Users open this cover with a fingernail to change the cell of a small indoor gadget, so it should come off with less than 15 N and go back on many times. From the middle of the housing's underside (x right, y back, z up), it closes an opening 32.1 mm square, flush with the back at y = 17.25; the frame inside ends at y = 15.9.

The housing's floor has two windows at x = ±10, each 4.5 mm wide, from y = 13.55 to 14.9. The frame offers two ledges to catch on: their inner faces are at x = ±14.7, their front faces at y = 9.1, and they span z = 18.2 to 21.3. Their inner faces flare outwards by 0.5 mm over the last 1.4 mm at the back. The cover also keeps an 11 g cell in place, 15.6 mm in diameter, with its axis along x at y = 7.8, z = 9.4. We need 200,000 a year.

ABS is moulded here to match the housing and to flex at the snaps. The plate is 1.3 mm thick with 0.1 mm of play round its rim. Two toes hook into the floor and hold the lower edge, so only the upper half needs snaps and the cover swings open.

Each snap arm tapers from 1.5 to 0.9 mm over 8.7 mm, and its barb, 7.65 mm from the root, catches by 0.75 mm. A straight arm would strain by 1.5 × 1.5 × 0.75 / 7.65² = 2.9 %; the taper spreads the bend and brings it to about 2 %. The barbs' backs slope at 45°, so a pull frees them. I estimate 12 N, to be tested.

Sharp corners where the arms meet the plate would about double the strain there, and the ABS might crack after many openings. Both sides of each root therefore have a radius of 0.5 mm, a third of the arm's thickness, which lowers the factor to about 1.3 and the peak to 2.6 %; the flare of the frame's ledges leaves room for it.

A notch 6.4 mm wide in the top edge has an undercut ledge for the nail. Two pairs of small saddles, curved to 8.1 mm radius, keep the cell from rolling back.

The model, in FreeCAD:

```python
"""Back cover. Its toes go into the shell's floor."""

import math
import FreeCAD as App
import Part
from FreeCAD import Vector

DRAFT = 0.5  # degrees
TAPER = math.tan(math.radians(DRAFT))
PLAY = 0.1  # between housing pieces
LEAD_IN = 0.3
RIB = 1.0
CUBE = 34.5
HALF = CUBE / 2
EDGE_R = 2.3
FRONT_WALL = 1.2
SIDE_WALL = 1.5  # at the front; the draft thins it to 1.2
FRONT = -HALF + FRONT_WALL
ROOM_R = 0.8
CELL = (7.8, 9.4)
BAY_R = 8.1
BAY_HALF = 14.6
FRAME_BACK = 15.9
COVER_Y = FRAME_BACK + 0.05
SNAP_Z, SNAP_W, SNAP_ROOT_T, SNAP_T = 19.9, 2.8, 1.5, 0.9
SNAP_BARB, SNAP_RAMP, SNAP_POINT = 0.8, 1.05, 0.2
SNAP_ROOT_R = 0.5  # at both sides of each snap arm's root
CATCH_Y = 9.1
TOE_X = 10.0
TOE_W = 4.0
TOE_FRONT = 13.8
TOE_BACK = 14.8
TOE_BOTTOM = 0.4
PRY_W, PRY_Z, PRY_LAND = 6.4, 31.6, 0.5
SADDLE_X, SADDLE_IN, SADDLE_OUT, SADDLE_H, SADDLE_T = 7.0, 3.0, 6.0, 1.5, 1.2


def side_prism(x, width, points):
    """A prism from an outline (y, z), with its width centred on x."""
    corners = [Vector(x - width / 2, y, z) for y, z in points]
    return Part.Face(Part.makePolygon(corners + corners[:1])).extrude(Vector(width, 0, 0))


def wall_at(y):
    """The thickness of the shell's floor, roof and sides at y."""
    return SIDE_WALL - (y - FRONT) * TAPER


def rounded_cube():
    cube = Part.makeBox(CUBE, CUBE, CUBE, Vector(-HALF, -HALF, 0))
    return cube.makeFillet(EDGE_R, cube.Edges)


def room_block(y, depth, play=0.0):
    """The shell's inside at y, less a play, drawn out to a depth."""
    grown = SIDE_WALL - wall_at(y) - play
    inset = SIDE_WALL - grown
    size = CUBE - 2 * inset
    block = Part.makeBox(size, depth, size, Vector(-size / 2, y, inset))
    corners = [e for e in block.Edges if abs(e.CenterOfMass.y - (y + depth / 2)) < 1e-4]
    return block.makeFillet(ROOM_R + grown, corners)


def snap_outline():
    """The cover's right snap arm (x, y). It tapers, catches by 0.75 at a strain of about 2 %, and comes off over 45 degrees.

    The two arms take about 8 mJ to free, or 12 N at the notch.
    """
    face, crest = BAY_HALF + CATCH_Y * TAPER - 0.05, CATCH_Y - SNAP_BARB
    foot = 2 * SNAP_ROOT_R  # the arm's foot lies inside the plate, and gives the root corners to round
    return [(face - SNAP_ROOT_T, COVER_Y), (face - SNAP_T, crest - SNAP_RAMP), (face - SNAP_POINT, crest - SNAP_RAMP),
            (face + SNAP_BARB, crest), (face, CATCH_Y), (face, COVER_Y),
            (face + foot, COVER_Y), (face + foot, COVER_Y + SNAP_ROOT_R),
            (face - SNAP_ROOT_T - foot, COVER_Y + SNAP_ROOT_R), (face - SNAP_ROOT_T - foot, COVER_Y)]


def snap_arm():
    corners = [Vector(x, y, SNAP_Z - SNAP_W / 2) for x, y in snap_outline()]
    arm = Part.Face(Part.makePolygon(corners + corners[:1])).extrude(Vector(0, 0, SNAP_W))
    roots = [e for e in arm.Edges
             if abs(e.CenterOfMass.z - SNAP_Z) < 1e-4 and abs(e.CenterOfMass.y - COVER_Y) < PLAY]
    roots.sort(key=lambda e: e.CenterOfMass.x)
    return arm.makeFillet(SNAP_ROOT_R, roots[1:-1])


heel = wall_at(COVER_Y) + PLAY
cover = room_block(COVER_Y, HALF - COVER_Y, PLAY).common(rounded_cube())

# toes
toes = [side_prism(x, TOE_W, [
    (COVER_Y, heel), (COVER_Y, heel + RIB), (TOE_FRONT, heel + RIB), (TOE_FRONT, TOE_BOTTOM),
    (TOE_BACK - LEAD_IN, TOE_BOTTOM), (TOE_BACK, TOE_BOTTOM + LEAD_IN), (TOE_BACK, heel)])
    for x in (-TOE_X, TOE_X)]
cover = cover.multiFuse(toes).removeSplitter()

# pry notch; a nail hooks behind its undercut ledge
ledge = HALF - PRY_LAND
cover = cover.cut(side_prism(0, PRY_W, [
    (HALF, PRY_Z), (HALF, CUBE), (COVER_Y, CUBE), (COVER_Y, PRY_Z + COVER_Y - ledge), (ledge, PRY_Z)]))

# saddles for the cell
bay = Part.makeCylinder(BAY_R, CUBE, Vector(-HALF, CELL[0], CELL[1]), Vector(1, 0, 0))
saddles = []
for x in (-SADDLE_X, SADDLE_X):
    for z in (CELL[1] - SADDLE_OUT, CELL[1] + SADDLE_IN):
        block = Part.makeBox(SADDLE_T, SADDLE_H, SADDLE_OUT - SADDLE_IN,
                             Vector(x - SADDLE_T / 2, COVER_Y - SADDLE_H, z))
        saddles.append(block.cut(bay))
cover = cover.multiFuse(saddles).removeSplitter()

snap = snap_arm()
cover = cover.multiFuse([snap, snap.mirror(Vector(0, 0, 0), Vector(1, 0, 0))]).removeSplitter()

result = cover
Part.show(result)
```
